Closing ring for the open end of a robot joint. Datum: the joint's seam face and axis; angles are from the side where the next link branches off.

- The barrel is 150 mm outside and 142 inside. Its end face is centred 159 mm up and tilted 9°, high on the branch side.
- A 3 mm foam gasket on that face is to be squeezed to 2.
- Three M3 pillars end 141.6 mm up, on a 106 circle at 60°, 180° and 300°. They hold the ring.
- A lid, 118 across, 2 thick at its edge and domed to 3.5 in the middle, covers the screws. It rests on 1.5 mm foam, squeezed to 1. Its three hooks, at 30°, 150° and 270°, catch behind an edge 114 mm across, 6 below the lid's underside. It must come off with a blade.
- Wires need room inside.
- No load but knocks. 80 a year.

The screws point along the joint's axis, but the face and lid are tilted 9° to it. A mould would want slides for that. At 80 a year I print the ring in PA12 powder and paint it.

The ring stands 11 mm above the barrel's face, with a domed outside 148 mm across at its foot. It starts 2 mm above the face, which leaves the gasket its squeeze. A thin skirt drops 2 mm into the barrel, with at least 0.85 mm of play a side. The screws centre the ring, as they have only 0.2 in their 3.4 mm holes.

Three bosses reach down to the pillars, two of them longer because of the tilt. They have 3 mm floors under the screw heads. The lid sits flush in a recess, 3 mm deep for lid and foam. Below it the bore narrows to 114 mm for the hooks, then opens to 137 for the wires. A notch 5 mm wide lets a blade in under the lid.

The part in build123d (millimetres):

```python
"""Shoulder cap. The grey ring that closes a barrel. Three screws draw it onto the pillars, and its gasket onto the rim; the lid hides them."""

import math
from dataclasses import dataclass
from build123d import *

ADD, CUT = Mode.ADD, Mode.SUBTRACT
UP = (0, 0, 1)
CLEAR = {2.5: 2.9, 3: 3.4, 4: 4.5, 5: 5.5, 6: 6.6, 8: 9, 10: 11}
STRETCH = 0.98  # a soft ring's bore against its seat
WALL = 4
DOWELS = {3: (4, 8), 4: (5, 10), 5: (6, 12)}  # across and long, by the screws that they stand between


@dataclass(frozen=True)
class Collar:
    """The socket at a link's end: a hub or spigot goes in, is clocked by its dowel in an open slot, and is held and driven by radial countersunk screws"""
    outer: float  # the link's skin
    collar_d: float
    hub_d: float
    collar_h: float
    radial_z: float
    m: float
    count: int

    @property
    def throat(self):
        return self.hub_d - 6

    @property
    def ring_bore(self):
        return math.floor(STRETCH * self.collar_d * 2) / 2

    @property
    def dowel(self):
        return DOWELS[self.m]

    @property
    def slot_z(self):
        return self.radial_z - self.dowel[0] / 2 - 0.5


@dataclass(frozen=True)
class Size(Collar):
    """One size of joint. z runs from the driven link's face (0) toward the cap; the branch points along +x."""
    gear: int
    gap: float  # the seam
    axis_z: float  # of the branch
    branch: float
    rim: float
    cap_h: float
    lid_d: float
    gear_d: float  # this and all that follow
    race_d: float
    spline_d: float
    pitch_d: float
    case_pcd: float
    hub_pcd: float
    hub_t: float
    gear_top: float
    flange_t: float
    ledge_t: float
    stator_d: float
    rotor_d: float
    stator_h: float
    shield_t: float
    journal: float
    bearing_d: float
    bearing_h: float
    seal_d: float
    seal_h: float
    tube_d: float
    shaft_bore: float
    brake_d: float
    brake_h: float
    radial_screw: float
    hub_screw: float
    case_screw: float
    shell_screw: float

    bore = property(lambda s: s.outer - 2 * WALL)
    case_d = property(lambda s: s.stator_d + 12)
    ledge_bore = property(lambda s: s.case_d + 2)
    pillar_pcd = property(lambda s: s.stator_d + 6)
    brake_pcd = property(lambda s: s.brake_d - 6)
    board_d = property(lambda s: s.stator_d + 14)
    lead_hole = property(lambda s: s.m + 4)  # in the end shield, for the motor's leads
    stub_d = property(lambda s: s.journal - 1)  # both ends of the motor shaft, each with two flats
    flats = property(lambda s: s.journal - 2)
    rotor_bore = property(lambda s: s.journal + 3)
    ledge_z = property(lambda s: s.gear_top + s.flange_t)
    ledge_top = property(lambda s: s.ledge_z + s.ledge_t)
    shaft_z = property(lambda s: s.hub_t + 1)
    wave_top = property(lambda s: s.collar_h + 4)
    floor_z = property(lambda s: s.gear_top - PILOT_H + CASE_FLOOR)  # of the motor case
    front_z = property(lambda s: s.floor_z - s.bearing_h)
    seal_z = property(lambda s: s.front_z - s.seal_h - 1)
    stator_z = property(lambda s: s.floor_z + WINDING_GAP)
    stator_top = property(lambda s: s.stator_z + s.stator_h)
    shield_z = property(lambda s: s.stator_top + WINDING_GAP)
    case_top = property(lambda s: s.shield_z + SHIELD_SPIGOT)
    brake_z = property(lambda s: s.case_top + s.shield_t)
    rear_z = property(lambda s: s.brake_z - 1.5 - WAVE_FITTED - s.bearing_h)
    brake_top = property(lambda s: s.brake_z + s.brake_h)
    brake_hub_z = property(lambda s: s.brake_z + 0.5)  # the shaft's shoulder under the brake's hub
    brake_hub_flats = property(lambda s: s.stub_d + 3)
    pilot_rim_d = property(lambda s: s.brake_d + 3)  # of the end shield's rim and the reader's skirt, which both fit over the brake
    shaft_top = property(lambda s: s.brake_top + 3)
    reader_top = property(lambda s: s.brake_top + 6.5)
    tube_seat = property(lambda s: s.tube_d - 0.5)
    tube_z = property(lambda s: s.hub_t - s.tube_d)  # its seat in the hub is as long as the tube is thick
    neck_h = property(lambda s: TUBE_STOP - s.tube_z)
    tube_top = property(lambda s: s.brake_top + 10)
    motor_ring_z = property(lambda s: s.brake_top + AIR_GAP)  # each magnet ring stands on a shoulder
    motor_ring_bore = property(lambda s: s.stub_d - 1.4)
    output_ring_z = property(lambda s: s.reader_top + AIR_GAP)
    output_ring_bore = property(lambda s: s.tube_d - 0.6)
    board_z = property(lambda s: s.brake_top + 13)
    grip_top = property(lambda s: s.board_z + BUS_GRIP_H)
    boss_z = property(lambda s: s.board_z + BOARD_T + TOP_PILLAR)


LARGE = Size(outer=150, collar_d=141, hub_d=128, collar_h=19, radial_z=11.5, m=5, count=12, gear=32, gap=4, axis_z=86, branch=88, rim=159, cap_h=11, lid_d=118,
             gear_d=142, race_d=114, spline_d=110, pitch_d=81, case_pcd=129, hub_pcd=100, hub_t=6, gear_top=49, flange_t=9, ledge_t=7,
             stator_d=100, rotor_d=68, stator_h=41, shield_t=5, journal=25, bearing_d=37, bearing_h=7, seal_d=33, seal_h=4, tube_d=18, shaft_bore=20, brake_d=86, brake_h=16,
             radial_screw=12, hub_screw=30, case_screw=20, shell_screw=30)
WINDING_GAP = 1
CASE_FLOOR = 3
SHIELD_SPIGOT = 2.5
PILOT_H = 1.5
WAVE_FITTED = 2
AIR_GAP, TUBE_STOP = 0.5, 1  # at each encoder ring; the lip in the hub that the cable tube stands on
BUS_GRIP_H = 18
CAP_GAP = 2
LID_GAP = 1
LID_SEAT = 2
BOARD_T = 1.6
TOP_PILLAR = 10
BOSS_FLOOR = 3
LID_T = 2
PILLAR_ANGLE = 60
SHOULDER_SLANT = 9


def polar(r, angle, z=0):
    return (r * math.cos(math.radians(angle)), r * math.sin(math.radians(angle)), z)


def circle_of(pcd, count, z, start=0):
    return [polar(pcd / 2, start + 360 * k / count, z) for k in range(count)]


def rods(places, along, d, length, mode=ADD):
    with Locations(*[Plane(at, z_dir=along).location for at in places]):
        Cylinder(d / 2, length, align=(Align.CENTER, Align.CENTER, Align.MIN), mode=mode)


def rim_plane(s, slant):
    return Plane(Pos(0, 0, s.rim) * Rot(0, -slant, 0))


def pillar_places(s, z):
    return circle_of(s.pillar_pcd, 3, z, PILLAR_ANGLE)


CAP_THROAT = 8
PRY_ANGLE, PRY_W = 270, 5  # a notch for a blade, in line with one hook
s = LARGE
slant = SHOULDER_SLANT

rim, r, lid, h = rim_plane(s, slant), s.outer / 2 - 1, s.lid_d / 2, s.cap_h
seat = h - LID_T - LID_GAP
with BuildPart() as cap:
    with BuildSketch(Plane.XY.offset(s.boss_z)):  # bosses and their webs
        with PolarLocations(s.pillar_pcd / 2, 3, PILLAR_ANGLE):
            Circle(4.5)
            Rectangle(6, 5, align=(Align.MIN, Align.CENTER))
    extrude(amount=60)
    split(bisect_by=rim.offset(seat - 0.3), keep=Keep.BOTTOM)
    with BuildSketch(Plane(rim.origin, x_dir=rim.x_dir, z_dir=-rim.y_dir)):
        with BuildLine():
            inside = Polyline((lid + 1.2, h), (lid + 0.3, h), (lid + 0.3, seat), (lid - LID_SEAT, seat), (lid - LID_SEAT, h - CAP_THROAT), (s.bore / 2 - 2.5, h - CAP_THROAT),
                              (s.bore / 2 - 2.5, -2), (s.bore / 2 - 1, -2), (s.bore / 2 - 0.7, CAP_GAP), (r, CAP_GAP))
            SagittaArc(inside @ 1, inside @ 0, -1.2)
        make_face()
    revolve(axis=Axis(rim.origin, rim.z_dir))
    with BuildSketch(rim.offset(seat)):
        with PolarLocations(lid + 1.6, 1, PRY_ANGLE):
            Rectangle(3, PRY_W)
    extrude(amount=h, mode=CUT)
    rods(pillar_places(s, s.boss_z + BOSS_FLOOR), UP, 6.2, 60, CUT)
    rods(pillar_places(s, s.boss_z), UP, CLEAR[3], BOSS_FLOOR, CUT)

result = cap.part
```
